This piece carries a lift motor on the end of an aircraft's arm and holds the landing leg. Datum: rotor axis x = y = 0, tube axis z = 0, tube toward −x.

- Tube: 16 mm outside, ends at x −26.
- Lower clamp half: meets at z 0, with M3 screws at x −42 and −30, y ±11.
- Cross screw: M3 at x −33, in a 4 mm sleeve that ends level with the tube's top.
- Motor: 32 mm base under a 40 mm turning bell, 4 mm shaft that ends 1 mm below the base, M3 threads 5 mm deep on a 25 mm circle at 45°. Three 2.3 mm leads drop from it near x −11, y ±3.3, and go into the tube. Their way down is lined with 0.5 mm silicone strip, against chafing.
- Leg plates: 28 mm apart, M3 screws at x −19 and 0, z 4, reaching 6 mm in.

Expect 13.5 N of lift and 0.29 N·m of motor torque, and at the foot (x 10, z −60.5) 18 N upward or 20 N sideways. A thousand a year, for outdoor use.

Motor, tube, leads and leg all meet within 60 mm, so I mill one block of 6061-T6 from both sides and drill the side holes in a jig.

- Its width is 28 mm, so the leg plates bolt flat to it.
- The motor's pad is 9 mm above the tube's axis. Its screws come from below and seat at 5.5 mm, which leaves 3.5 mm under the heads. An M3 × 8 then enters 4.5 mm of the 5 mm thread.
- The tube lies in a half-round seat whose rounded end stops it. The face is 0.2 mm short of the axis, so the clamp grips. The sleeved cross screw backs up the clamp when a push on the foot tries to turn the mount on the tube.
- A 10 mm slot under the motor leads the wires down and back into the tube.
- The leg's holes are tapped 6.75 mm and drilled 7.5 mm, so the drill's point stays 1 mm short of that slot.

CAD program (FreeCAD, mm):

```python
"""Motor mount."""

import math
import FreeCAD as App
import Part
from FreeCAD import Vector

M3, M3_CLEAR, M3_CORE = 3, 3.4, 2.5
LEAD_IN = 0.3
TAP_DEPTH, CORE_DEPTH = 7, 8  # blind M3 holes
DRILL_ANGLE = 140
GAP = 28  # between the plates
TUBE_D = 16
SPLIT = 0.2  # half the gap in a clamp
CLAMP_Y = 11  # clamp screws, from the tube's axis
MOUNT_W = GAP  # the leg plates, called cheeks below, bolt flat to its sides
MOUNT_TAIL, MOUNT_NOSE, MOUNT_R, MOUNT_NOSE_R, MOUNT_CHAMFER = -46, 14, 2, 6, 0.5
SOCKET_END, SOCKET_TOP, PAD_TOP, MOTOR_ROOM_R = -26, 11.5, 9, 21.5
MOUNT_SCREWS_X = (-42, -30)
BUTTON_X = -33
SLEEVE_HOLE = 4.1
SLEEVE_SEAT = 0.5
WIRE_SLOT_X = -14
WIRE_SLOT_W = 10
WIRE_WAY_TOP = 3.5
MOTOR_HEAD_D, MOTOR_SCREW_SEAT = 6, 5.5
CHEEK_SCREWS_X = (-19, 0)
CHEEK_SCREW_Z = 4
CHEEK_TAP, CHEEK_CORE = 6.75, 7.5  # the drill's point stays short of the leads' slot
MOTOR_PCD = 25


def polar(centre, radius, angle):
    return centre[0] + radius * math.cos(math.radians(angle)), centre[1] + radius * math.sin(math.radians(angle))


MOUNT_SCREWS = [(x, way * CLAMP_Y) for x in MOUNT_SCREWS_X for way in (-1, 1)]
MOTOR_SCREWS = [polar((0, 0), MOTOR_PCD / 2, 45 + 90 * k) for k in range(4)]


def tapped_hole(tap=TAP_DEPTH, core=CORE_DEPTH):
    """A blind M3 hole with its lead-in and drill point, from z = 0 down."""
    point = M3_CORE / 2 / math.tan(math.radians(DRILL_ANGLE / 2))
    corners = [(0, 0), (0, -core - point), (M3_CORE / 2, -core), (M3_CORE / 2, -tap), (M3 / 2, -tap),
               (M3 / 2, -LEAD_IN), (M3 / 2 + LEAD_IN, 0), (0, 0)]
    profile = Part.Face(Part.makePolygon([Vector(x, 0, z) for x, z in corners]))
    return profile.revolve(Vector(0, 0, 0), Vector(0, 0, 1), 360)


def mount_block():
    block = Part.makeBox(MOUNT_NOSE - MOUNT_TAIL, MOUNT_W, SOCKET_TOP - SPLIT, Vector(MOUNT_TAIL, -MOUNT_W / 2, SPLIT))
    for x, radius in ((MOUNT_TAIL, MOUNT_R), (MOUNT_NOSE, MOUNT_NOSE_R)):
        corners = [e for e in block.Edges
                   if abs(e.CenterOfMass.x - x) < 1e-4 and abs(abs(e.CenterOfMass.y) - MOUNT_W / 2) < 1e-4]
        block = block.makeFillet(radius, corners)
    top = [e for e in block.Edges if abs(e.CenterOfMass.z - SOCKET_TOP) < 1e-4]
    return block.makeChamfer(MOUNT_CHAMFER, top)


def tube_seat():
    r = TUBE_D / 2
    start = SOCKET_END + MOUNT_TAIL
    a, b = Vector(start, 0, 0), Vector(SOCKET_END + r, 0, 0)
    c, d = Vector(SOCKET_END, r, 0), Vector(start, r, 0)
    middle = Vector(*polar((SOCKET_END, 0), r, 45), 0)
    profile = Part.Wire([
        Part.makeLine(a, b),
        Part.Arc(b, middle, c).toShape(),
        Part.makeLine(c, d),
        Part.makeLine(d, a),
    ])
    return Part.Face(profile).revolve(Vector(0, 0, 0), Vector(1, 0, 0), 360)


def wire_slot(end, width=WIRE_SLOT_W):
    r = width / 2
    a, b = Vector(end, -r, 0), Vector(0, -r, 0)
    c, d = Vector(0, r, 0), Vector(end, r, 0)
    return Part.Face(Part.Wire([
        Part.makeLine(a, b),
        Part.Arc(b, Vector(r, 0, 0), c).toShape(),
        Part.makeLine(c, d),
        Part.Arc(d, Vector(end - r, 0, 0), a).toShape(),
    ]))


def placed(shape, position, angle):
    """A copy of the shape, turned about x and moved to the position."""
    return shape.transformed(App.Placement(position, App.Rotation(Vector(1, 0, 0), angle)).toMatrix())


mount = mount_block()
mount = mount.cut(Part.makeCylinder(MOTOR_ROOM_R, SOCKET_TOP, Vector(0, 0, PAD_TOP)))
mount = mount.cut(tube_seat())  # the tube's seat, whose round end stops it
mount = mount.cut(wire_slot(WIRE_SLOT_X).extrude(Vector(0, 0, SOCKET_TOP)))
mount = mount.cut(wire_slot(SOCKET_END).extrude(Vector(0, 0, WIRE_WAY_TOP)))  # the leads' way into the tube
mount = mount.removeSplitter()

for x, y in MOTOR_SCREWS:
    mount = mount.cut(Part.makeCylinder(MOTOR_HEAD_D / 2, MOTOR_SCREW_SEAT, Vector(x, y, 0)))
    mount = mount.cut(Part.makeCylinder(M3_CLEAR / 2, 2 * SOCKET_TOP, Vector(x, y, 0)))

clamp_hole = tapped_hole()
for x, y in MOUNT_SCREWS:
    mount = mount.cut(placed(clamp_hole, Vector(x, y, SPLIT), 180))

cheek_hole = tapped_hole(CHEEK_TAP, CHEEK_CORE)
for x in CHEEK_SCREWS_X:
    for way in (-1, 1):
        mount = mount.cut(placed(cheek_hole, Vector(x, way * MOUNT_W / 2, CHEEK_SCREW_Z), -90 * way))

mount = mount.cut(Part.makeCylinder(SLEEVE_HOLE / 2, TUBE_D / 2 + SLEEVE_SEAT, Vector(BUTTON_X, 0, 0)))
mount = mount.cut(Part.makeCylinder(M3_CLEAR / 2, 2 * SOCKET_TOP, Vector(BUTTON_X, 0, 0)))

result = mount.removeSplitter()
Part.show(result)
```
